Design the fitting that ends an aircraft's boom and carries tail, rudder servo and motor. 100 a year; outdoors, dry. x is from the midplane, y forward from the wing's leading edge, z up from the skid.

- Boom tube: 25 mm outside, on z = 95, ends at y = −740.
- Skins: 36 mm bore, end at y = −680; stepped to y = −670 below z = 83.
- Tailplane: 8 mm thick, underside z = 117.
- Fin: 6 mm pins at (0, −715) and (2, −755), down to z = 110.
- Elevator: hinge y = −783; 20 mm horn and rod at x = 5.
- Rudder: axis y = −802. Servo 30 × 10 × 27.5 mm, output up at z = 121, lugs 37 mm apart, changeable from below.
- Motor bracket: a U, 34.2 mm inside, web at y = −842, legs from z = 76 to 114 and forward to y = −818; M3 screws from the sides at y = −828, z = 88 and 104.
- Skid plate: 26 mm wide, under z = 77.

Loads: 21 N thrust forward; 10 N sideways at z = 246; 10 N down at x = 137.

So many parts meet here that one hollow piece is the surest way to hold their positions. Sintered PA12 makes it without tools. The body is a box 34 mm wide and 40 mm high, with 1.2 mm walls.

A sleeve takes 60 mm of the boom tube and stops its end; a notch in the stop clears the elevator rod. A round spigot enters the skins by 11 mm, and its key fills their step. The key sets the angle and helps against the fin's torque, 10 N × 151 mm = 1.5 N·m.

Two 10 mm posts pass through the tailplane, locate it and hold the fin's pins. A slotted tower surrounds the rudder's axis. The servo enters through the open floor, and holes in the right wall admit a screwdriver. But the bracket's right leg, plain as given, covers the aft hole, at y = −828, z = 112, so the servo can't be changed until the motor is off. The bracket's designer is therefore asked, before it is made, for a notch in that leg at y = −828, 6 mm wide and round at the bottom, from its top edge down to z = 109. It bares the 5 mm hole with 0.5 mm to spare at the sides and below, and ends 2 mm above the 5.7 mm head of the screw at z = 104.

Thrust goes into four pads of 2.7 × 4 mm: 21 / 43 = 0.5 MPa. The side screws, in M3 inserts, keep the bracket seated and share the motor's torque.

The model, in build123d:

```python
"""Tail block."""

from build123d import *

ADD, CUT, KEEP = Mode.ADD, Mode.SUBTRACT, Mode.INTERSECT
RIGHT, LEFT, FORE, AFT, UP, DOWN = (1, 0, 0), (-1, 0, 0), (0, 1, 0), (0, -1, 0), (0, 0, 1), (0, 0, -1)
SIDES = (1, -1)
GLUE = 0.1  # bond line, and the play of a glued tube or peg
PLAY = 0.2  # from the posts' tops to the fin
FAR = 1500
ROUTED_R = 4.5
HORN_R = 20
TAIL_Z = 121
TAIL_T = 8
ELEVATOR_Y = -783
FIN_Z = TAIL_Z + TAIL_T / 2
FIN_T = 10
RUDDER_Y = -802
FIN_PIN_Y = -715
FIN_PIN_D = 6
FIN_PIN_Z = 110
POST_D = 10
FIN_SPAR = dict(y=-755, z=3, d=FIN_PIN_D, bore=4, length=170)  # flush in the fin's right face
FIN_POSTS = [(0, FIN_PIN_Y), (FIN_T / 2 - FIN_SPAR["z"], FIN_SPAR["y"])]
ROWS = [(-680, 76, 114, 19, 2), (-600, 73, 116, 21, 2), (-480, 68, 121, 27, 2.1), (-360, 60, 127, 37, 2.3), (-250, 45, 131, 48, 2.6), (-150, 22, 133, 58, 2.8), (-50, 6, 132, 64, 3), (50, 3, 128, 66, 3), (200, 3, 120, 66, 3), (310, 8, 113, 63, 2.8), (410, 10, 111, 62, 2.7)]
WALL = 1
STEP_Y, STEP_Z = -670, 83  # step in the shells' end, which clocks the tail block
BOOM_Z, BOOM_D, BOOM_BORE, BOOM_Y = 95, 25, 24, (-740, -240)
TAIL_BLOCK_X, TAIL_BLOCK_Z, TAIL_BLOCK_END, PRINTED = 17, (77, TAIL_Z - TAIL_T / 2), -838, 1.2
TOWER_X, TOWER_Y, TOWER_Z, TOWER_SLOT, TOWER_HOLE = 11, -793, 136, 9, (-811, 126)
BLOCK_GAP, BLOCK_SPIGOT = 0.4, 11  # to the shells' end, and into it
TAIL_SKID_SCREWS = [(9, -832), (-9, -758)]
TAIL_OPENING = (-12, 12, -822, -768)
SERVO_L = 30
SERVO_AXIS = 7.5
SERVO_MID = SERVO_L / 2 - SERVO_AXIS
LUG_PITCH = 37
LUG_DOWN = 9
LUG_T = 2
ELEVATOR_ROD_X, ELEVATOR_ROD_Z, ROD_NOTCH = 5, TAIL_Z - HORN_R, 9
RUDDER_SERVO_Z = 121
TAP_PILOT = 1.8
INSERT_D = 4
MOTOR_Y = -844
BRACKET_T = 2
BRACKET_SCREWS = [(-828, BOOM_Z + z) for z in (-7, 9)]
BRACKET_PADS = (12.3, 15, 8, 12)  # seats of its web on the tail block: from x, to x, and from, to off the axis


def slab(x0, x1, y0, y1, z0, z1, r=0, mode=ADD):
    """A block between these planes, its upright edges rounded."""
    with BuildSketch(Plane.XY.offset(z0)) as plan:
        with Locations(((x0 + x1) / 2, (y0 + y1) / 2)):
            if r:
                RectangleRounded(abs(x1 - x0), abs(y1 - y0), r)
            else:
                Rectangle(abs(x1 - x0), abs(y1 - y0))
    extrude(plan.sketch, amount=z1 - z0, dir=UP, mode=mode)


def peg(start, way, d, length, mode=ADD):
    """A round boss or, with CUT, a hole."""
    with Locations(Plane(start, z_dir=way)):
        Cylinder(d / 2, length, align=(Align.CENTER, Align.CENTER, Align.MIN), mode=mode)


def lead_in(mouth, way, d, size=0.4):
    """The chamfer at a hole's mouth."""
    with Locations(Plane(mouth, z_dir=way)):
        Cone(d / 2 + size, d / 2 - size, 2 * size, align=(Align.CENTER, Align.CENTER, Align.MIN), mode=CUT)


def across(outline, x0, x1, mode=ADD):
    """A side view, drawn in y and z, extruded from x0 to x1."""
    extrude(Plane.YZ.offset(x0) * outline, amount=x1 - x0, dir=RIGHT, mode=mode)


def figure(*corners):
    """A sketch through corners (u, v) or (u, v, radius)."""
    turn = sum(a[0] * b[1] - a[1] * b[0] for a, b in zip(corners, corners[1:] + corners[:1]))
    with BuildSketch() as sketch:
        Polygon(*[c[:2] for c in (corners if turn > 0 else corners[::-1])], align=None)
        for u, v, r in (c for c in corners if len(c) > 2):
            fillet(sketch.vertices().sort_by_distance((u, v, 0))[0], r)
    return sketch.sketch


def both_sides(*corners):
    """Corners of a right half, and their mirror images."""
    return (*corners, *[(-c[0], *c[1:]) for c in corners[::-1]])


def step_cut(gap=0):
    """Side view of what the tail block's key takes."""
    y, z, end = STEP_Y - gap, STEP_Z - gap, ROWS[0][0] - 10
    return figure((y, z, ROUTED_R - gap), (y, z - 20), (end, z - 20), (end, z))


def rudder_lugs():
    return [(RUDDER_Y - SERVO_MID + s * LUG_PITCH / 2, RUDDER_SERVO_Z - LUG_DOWN) for s in SIDES]


(low, top), half, front, bore = TAIL_BLOCK_Z, TAIL_BLOCK_X, ROWS[0][0] - BLOCK_GAP, 2 * (ROWS[0][3] - WALL - 0.4)
section = lambda wall: Plane.XZ * figure(*both_sides((half - wall, top - wall, 2.5 - wall), (half - wall, low + wall, 6 - wall)))
with BuildPart() as block:
    extrude(section(0).moved(Pos(0, front)), amount=front - TAIL_BLOCK_END, dir=AFT)
    extrude(section(PRINTED).moved(Pos(0, front - PRINTED)), amount=FAR, dir=AFT, mode=CUT)
    with BuildPart():  # spigot in the shells' end, and the key that fills their step
        peg((0, front - PRINTED, BOOM_Z), FORE, 2 * ROWS[0][3], BLOCK_SPIGOT + PRINTED)
        across(step_cut(GLUE), -half, half, KEEP)
        peg((0, front - PRINTED, BOOM_Z), FORE, bore, BLOCK_SPIGOT + PRINTED)
        peg((0, front, BOOM_Z), FORE, bore - 2 * PRINTED, BLOCK_SPIGOT, CUT)
    peg((0, front, BOOM_Z), AFT, BOOM_D + 2 * PRINTED, front - BOOM_Y[0] + 1.5)  # sleeve of the boom tube
    slab(-half + 0.5, half - 0.5, BOOM_Y[0], front, BOOM_Z - PRINTED / 2, BOOM_Z + PRINTED / 2)
    slab(-PRINTED / 2, PRINTED / 2, BOOM_Y[0], front, low + 0.5, top - 0.5)
    for x, y in FIN_POSTS:
        peg((x, y, FIN_PIN_Z - 1.5), UP, POST_D, FIN_Z - FIN_PIN_Z + 1.5 - PLAY)
        peg((x, y, FIN_PIN_Z), UP, FIN_PIN_D + GLUE, 20, CUT)
        lead_in((x, y, FIN_Z - PLAY), DOWN, FIN_PIN_D + GLUE)
    peg((0, BOOM_Y[0], BOOM_Z), FORE, BOOM_D + GLUE, 100, CUT)
    peg((0, BOOM_Y[0], BOOM_Z), AFT, BOOM_BORE - 0.6, 3, CUT)
    peg((ELEVATOR_ROD_X, BOOM_Y[0], ELEVATOR_ROD_Z), AFT, ROD_NOTCH, 3, CUT)  # notch in the tube's stop, where the elevator's rod rises with its horn
    lead_in((0, front, BOOM_Z), AFT, BOOM_D + GLUE)
    slab(-TOWER_X, TOWER_X, TAIL_BLOCK_END - 5, TOWER_Y, top - PRINTED, TOWER_Z, 3)  # tower under the rudder
    slab(PRINTED - TOWER_X, TOWER_X - PRINTED, TAIL_BLOCK_END - 5 + PRINTED, TOWER_Y - PRINTED, top - 2, TOWER_Z - PRINTED, 2, CUT)
    slab(-TOWER_SLOT / 2, TOWER_SLOT / 2, TAIL_BLOCK_END, RUDDER_Y, top, TOWER_Z, 3, CUT)  # the rudder's foot comes in by this slot, and warm air leaves
    peg((0, RUDDER_Y, top), UP, 12.4, TOWER_Z - top, CUT)
    peg((0, *TOWER_HOLE), LEFT, 4, TOWER_X, CUT)
    for y, z in rudder_lugs():  # posts of the rudder servo, and the driver's way to its screws, to the aft one only once the bracket's right leg has its notch
        peg((-LUG_T / 2, y, z), LEFT, 6.4, half - LUG_T / 2 - 0.5)
        peg((-LUG_T / 2, y, z), LEFT, TAP_PILOT, 10, CUT)
        peg((0, y, z), RIGHT, 5, half, CUT)
    slab(ELEVATOR_ROD_X - 2, ELEVATOR_ROD_X + 2, ELEVATOR_Y - 8, ELEVATOR_Y + 8, top - 3, top, 1, CUT)  # elevator horn
    peg((0, ELEVATOR_Y, ELEVATOR_ROD_Z), RIGHT, 6, 20, CUT)  # to reach its clevis pin
    slab(*TAIL_OPENING, low - 1, low + 4, 4, CUT)  # above the skid; the servo goes in by it
    slab(-3, 3, rudder_lugs()[1][0] - 4, TAIL_OPENING[2] + 2, low - 1, low + 4, 2, CUT)
    slab(-6, 6, RUDDER_Y + SERVO_AXIS - SERVO_L - 1, TAIL_OPENING[2] + 2, low - 1, low + 4, 1, CUT)
    for x, y in TAIL_SKID_SCREWS:
        peg((x, y, low + 0.5), UP, 5.6, 8.5)
        peg((x, y, low), UP, TAP_PILOT, 9, CUT)
    inner, outer, near, far = BRACKET_PADS
    for s in SIDES:
        for (y, z), way in zip(BRACKET_SCREWS, (-1, 1)):
            peg((s * (half - 0.5), y, z), (-s, 0, 0), 8, 5)
            z0, z1 = sorted((BOOM_Z + way * near, BOOM_Z + way * far))
            slab(s * inner, s * (half - 0.5), TAIL_BLOCK_END, y, z0, z1)
            slab(s * inner, s * outer, MOTOR_Y + BRACKET_T, TAIL_BLOCK_END, z0, z1)
            peg((s * half, y, z), (-s, 0, 0), INSERT_D, 5.5, CUT)

result = block.part
```
